- Closes a belt drive from below, under the base plate of a robot's column, so that nobody reaches into it and dust stays in.
- Datum: column axis; z = 0 at the soles of the feet. The base plate's underside is at z = 76.2.
- Pulleys turn between z = 6 and 64: two of 192 mm diameter at (-225, -270) and (225, 270), one of 85 mm at (70, -455).
- Four corner feet stand on the same floor until the column is hung from a vacuum chamber by its top flange. Their inner faces are at x ±406 and y ±371, joined by a slanting face from (356, 371) to (406, 321) in each corner. Between the feet, the gap at front and back is x ±280; at the sides it is y ±194, and nothing else closes it there.
- Towards -y the base plate runs on as a shelf, x ±230, to y = -568.
- Sheet covers close front and back down to z = 0. Their inner faces are at y ±403 and, round the shelf, at x ±233 and y = -568.
- It carries only itself, and comes off whenever the belt is serviced.
- Clean air, 0 to 40 °C. 12 a year.

Only 6 mm lie between the pulleys and the floor, so the bottom has to be thin sheet. I use 1.9 mm DC01, laser-cut, folded and painted. It stands 1 mm off the floor and leaves 3 mm under the pulleys.

Two sides are folded up at x ±370, 49 mm clear of the large pulleys, and end in 25 mm lips against the base plate. That takes four straight bends, all parallel. The ends stay flat: the floor runs out between the feet with 3 to 4 mm of gap, and under the shelf to y = -565 to cover the motor's pulley.

The lips end at y ±325, before the slanting faces of the feet. Sides that stopped there too would leave an upright slot 21 mm wide and 73 mm high between each of their ends and the foot; a finger that comes up between side and foot would get through, and at two of the four corners a large pulley turns about 70 mm behind. So both sides and their lower bends run on to y ±350, up to z = 72 there, just under the upper bends. That leaves about 4 mm to the feet and to the base plate, and 7 mm at most in the small notch where each lower bend ends, over 60 mm from the pulley.

The tray weighs about 12 kg, so four M5 screws through the lips are enough, and one person can take it down from below. It must drop 76 mm to clear the feet, so it comes off only while the column hangs with at least that much room under them.

CAD program (FreeCAD, mm):

```python
"""Belt tray. Shuts the lift belt in from below, between the feet."""

import math
import FreeCAD as App
import Part
from FreeCAD import Vector

CLEAR = {3: 3.4, 4: 4.5, 5: 5.5, 6: 6.6, 8: 9, 10: 11, 12: 13.5, 16: 17.5}


def pm(*sizes):
    """Each size on both sides of the middle."""
    return sorted({s * k for s in sizes for k in (-1, 1)})


def grid(xs, ys):
    return [(x, y) for x in xs for y in ys]


FRAME_Y = 401
FOOT_H = 76.2
FOOT_WALL = 30
FOOT_END = 280
TRAY_X, TRAY_Y, TRAY_Z, TRAY_LIP, TRAY_HOLES = 370, 325, 1, 25, grid(pm(385), pm(230))  # the belt tray
SIDE_Y, SIDE_TOP = 350, 72  # the sides run on past the lips, under the upper bends, so that no finger gets in beside the feet
SHEET, SHEET_R = 1.9, 2
CABINET_X, CABINET_Y = 235, 570


def outline(points, placement):
    """A face through corners (u, v) or (u, v, radius)."""
    corners = []
    for before, here, after in zip(points[-1:] + points[:-1], points, points[1:] + points[:1]):
        p, radius = Vector(*here[:2]), here[2] if len(here) > 2 else 0
        if not radius:
            corners.append((p,))
            continue
        a, b = (Vector(*before[:2]) - p).normalize(), (Vector(*after[:2]) - p).normalize()
        half = a.getAngle(b) / 2
        back = radius / math.tan(half)
        corners.append((p + a * back, p + (a + b).normalize() * (radius / math.sin(half) - radius), p + b * back))
    edges = []
    for corner, following in zip(corners, corners[1:] + corners[:1]):
        if len(corner) == 3:
            edges.append(Part.Arc(*corner).toShape())
        edges.append(Part.LineSegment(corner[-1], following[0]).toShape())
    face = Part.Face(Part.Wire(edges))
    face.Placement = placement
    return face


def at_z(z):
    return App.Placement(Vector(0, 0, z), App.Rotation())


def at_y(y):
    """Sketch in (x, z), extruded toward -y."""
    return App.Placement(Vector(0, y, 0), App.Rotation(Vector(1, 0, 0), 90))


def both_sides(half):
    """An outline from its half on the +u side."""
    return half + [(-u, *rest) for u, *rest in half[::-1]]


def folded(line, thickness, radius):
    """The section of a folded sheet that lies to the right of the line."""
    near, far = [], []
    for k, here in enumerate(line):
        ways = [(Vector(*b) - Vector(*a)).normalize() for a, b in ((line[max(k - 1, 0)], here), (here, line[min(k + 1, len(line) - 1)])) if a != b]
        right = sum((Vector(w.y, -w.x, 0) for w in ways), Vector()).normalize()
        across = Vector(*here) + right * (thickness / right.dot(Vector(ways[0].y, -ways[0].x, 0)))
        turn = ways[0].cross(ways[-1]).z
        radii = (0, 0) if abs(turn) < 1e-9 else (radius, radius + thickness) if turn > 0 else (radius + thickness, radius)
        near.append((*here, radii[0]))
        far.append((across.x, across.y, radii[1]))
    return near + far[::-1]


floor, edge, nook, shelf = TRAY_Z + SHEET, TRAY_X - 3, FRAME_Y - FOOT_WALL - 3, CABINET_X - 5
end = [(edge, TRAY_Y - 1), (edge, nook - 13), (edge - 13, nook), (FOOT_END - 4, nook, 3), (FOOT_END - 4, FRAME_Y - 3, 3)]

tray = outline(folded(both_sides([(-TRAY_X - TRAY_LIP, FOOT_H), (-TRAY_X, FOOT_H), (-TRAY_X, floor)]), SHEET, SHEET_R), at_y(TRAY_Y)).extrude(Vector(0, -2 * TRAY_Y, 0))
sides = outline(folded(both_sides([(-TRAY_X, SIDE_TOP), (-TRAY_X, floor)]), SHEET, SHEET_R), at_y(SIDE_Y)).extrude(Vector(0, -2 * SIDE_Y, 0))
back_end = outline(both_sides(end), at_z(TRAY_Z)).extrude(Vector(0, 0, SHEET))
front_end = outline(both_sides([(u, -v, *r) for u, v, *r in end] + [(shelf, 3 - FRAME_Y, 3), (shelf, 5 - CABINET_Y, 3)]), at_z(TRAY_Z)).extrude(Vector(0, 0, SHEET))
part = tray.fuse(sides).removeSplitter()
part = part.multiFuse([back_end, front_end]).removeSplitter()

holes = [Part.makeCylinder(CLEAR[5] / 2, SHEET + 2, Vector(x, y, FOOT_H - SHEET - 1)) for x, y in TRAY_HOLES]
result = part.cut(holes)
Part.show(result)
```
